End stops for a ball screw slide, one at each end, so 1,000 a year. When a move goes wrong, each must catch 4.8 J arriving at 0.5 m/s, with 340 N still pushing.

It sits on a steel plate 38 square with a 22 hole, through which a 16 mm screw turns. The plate has two holes for placing it, 3.2 wide and at least 2 deep, at 15 either side of the axis. At the end of the normal stroke the moving face is 17 mm from the plate, and the drive may overshoot by up to 4 without touching.

The plate's four M3 screws, on a 38 circle at 45 degrees, must stay reachable. At one end the moving face has four screw heads on the same circle, 8.5 wide and 5 high, and they mustn't dig in or strike the plate. The rest of the slide is built for 3.3 kN. There's grease about.

Grease rules out natural rubber, so this is NBR. At 80 Shore A, I estimate that it stops the slide in about 5 mm at 3.3 kN, which is 6 MPa on its 535 mm². That is to be tested.

It is 12 thick. That leaves 5 free at the end of the stroke, and 12 - 5 = 7 mm of squeeze before the screw heads reach the plate.

The shape is a cross, 36 over the arms, which are 16 wide. The notches between them have a 5.5 radius around each screw, about 1.2 clear of the 8.5 heads, and leave the plate's own screws open to a key. A 22 hole clears the turning screw.

Those gaps are at rest. Rubber keeps its volume, so 5 mm of squeeze swells its sides, 197 mm round in all, by 535 x 5 / (197 x 7) = 1.9 mm on average, and by more at mid-height. It will then press on the sides of the heads, and may brush the screw, 3 mm away. The test must also show that neither cuts it, and that the force stays within 3.3 kN with the heads in the notches.

Two pegs, 3 thick and 1.5 long, place it for bonding. The mould parts on the bonded face, so the flash lies there, and the striking face gets rounded edges.

The model, in build123d:

```python
"""Buffer. A cross whose notches leave its plate's screws and the heads on the moving face free; two pegs place it for bonding."""

from build123d import *

LEAD_IN = 0.5  # radius on the edges of the striking face
EDGE = 0.3  # chamfer on the tips of the pegs
BUFFER_W, BUFFER_ARM_W, BUFFER_BORE, BUFFER_T = 36, 16, 22, 12
BUFFER_CORNER_R, BUFFER_NOTCH_R = 2, 5.5
BUFFER_PEG_D, BUFFER_PEG_L, BUFFER_PEG_X = 3, 1.5, 15
Z = Vector(0, 0, 1)
DOWN = (Align.CENTER, Align.CENTER, Align.MAX)


def pair(x, *rest):
    return [(-x, *rest), (x, *rest)]


def quartered(x, y):
    return [(x, y), (-y, x), (-x, -y), (y, -x)]


BUFFER_PEGS = pair(BUFFER_PEG_X, 0)


def outline(corners, plane=Plane.XY):
    with BuildSketch(plane) as shape:
        Polygon(*[corner[:2] for corner in corners], align=None)
        for u, v, radius in corners:
            if radius:
                fillet(shape.vertices().sort_by_distance((u, v, 0))[0], radius)
    return shape.sketch


tip, arm = BUFFER_W / 2, BUFFER_ARM_W / 2
notch = [(tip, arm, BUFFER_CORNER_R), (arm, arm, BUFFER_NOTCH_R), (arm, tip, BUFFER_CORNER_R)]
with BuildPart() as buffer:
    extrude(outline([(*quartered(x, y)[k], r) for k in range(4) for x, y, r in notch]), BUFFER_T, dir=Z)
    Hole(BUFFER_BORE / 2)
    fillet(buffer.faces().sort_by(Axis.Z)[-1].edges(), LEAD_IN)
    with Locations(*BUFFER_PEGS):
        Cylinder(BUFFER_PEG_D / 2, BUFFER_PEG_L, align=DOWN)
    chamfer(buffer.edges().group_by(Axis.Z)[0], EDGE)

result = buffer.part
```
